Task: the core sheet for the two middle magnet rows of a servo motor's rotor. Each row is 20 mm long and takes 40 sheets; we use 480,000 a year.

The shaft is 28 mm, with a knurl whose crests stand at about 28.3 mm, and a groove 5 mm wide and 2.2 deep. The core must be tight on it and carry its share of 13.5 N m, even if the knurl should slip.

Six magnets sit round each row, on a 52 mm diameter. Each covers 55 degrees and is glued on. One row is turned 2.5 degrees one way from the shaft's groove, the other 2.5 degrees the other way. The sheets must set both positions without a jig, and we want one die for both rows.

The flux in the core is steady. Keep the inertia low.

Steady flux causes no eddy loss to speak of, so cheap DC01 does, 0.5 mm thick, cut in a compound die and coated.

Between two 55 degree magnets there are 5 degrees, 2.3 mm at the core's surface. Six nibs, 2 mm wide and 0.8 high, stand in those gaps and place the magnets. The whole set is turned by 2.5 degrees from its symmetrical place about the tab that enters the shaft's groove. Turned over, the same sheet gives 2.5 degrees the other way, so one die serves both rows.

The bore is 28 mm as punched, and the knurl bites into it. The tab is 4.96 mm wide and 2 mm high, clear of the groove's floor. If it had to drive alone, the whole core's 13.5 N m would press on the tabs with only about 7 MPa.

Six 5 mm holes on a 39 mm circle take out weight. They lie near the middles of the poles, where the least flux runs round the core.

CAD program (build123d, mm):

```python
"""Rotor lamination. Its nibs stand off the tab by the skew of its row; turned over, it serves the row with the opposite skew."""

from build123d import *

POLES = 6
SLOTS = 18
SHEET_T = 0.5
CORE_D = 52
TILES = 4
SKEWS = [(row - (TILES - 1) / 2) * 360 / SLOTS / TILES for row in range(TILES)]
CORE_HOLE_D, CORE_HOLE_CIRCLE, NIB_W, NIB_H = 5, 39, 2, 0.8
TAB_H = 2
TAB_PLAY = 0.04
END_D = 19
BRAKE_SEAT_D = 25
CORE_SEAT_D = 28
TACHO_SEAT = 15
KEYS = {"end": (6, 6, 32, -20, END_D, 3.5), "brake": (8, 7, 18, 63, BRAKE_SEAT_D, 4),  # width, height, length, middle, shaft, keyway's depth
        "tacho": (5, 5, 10, 228, TACHO_SEAT, 3), "core": (5, 4, 93, 131.5, CORE_SEAT_D, 2.2)}  # the last is the groove for the laminations' tabs
skew = SKEWS[2]

with BuildPart() as lamination:
    with BuildSketch():
        Circle(CORE_D / 2)
        with PolarLocations(CORE_D / 2, POLES, 180 / POLES + skew):  # nibs space the magnets
            Rectangle(2 * NIB_H, NIB_W)
        Circle(CORE_SEAT_D / 2, mode=Mode.SUBTRACT)
        with Locations((CORE_SEAT_D / 2, 0)):  # the tab drives the shaft, and holds a pole's middle at the skew from its groove
            Rectangle(2 * TAB_H, KEYS["core"][0] - TAB_PLAY)
        with PolarLocations(CORE_HOLE_CIRCLE / 2, POLES):
            Circle(CORE_HOLE_D / 2, mode=Mode.SUBTRACT)
    extrude(amount=SHEET_T)

result = lamination.part
```
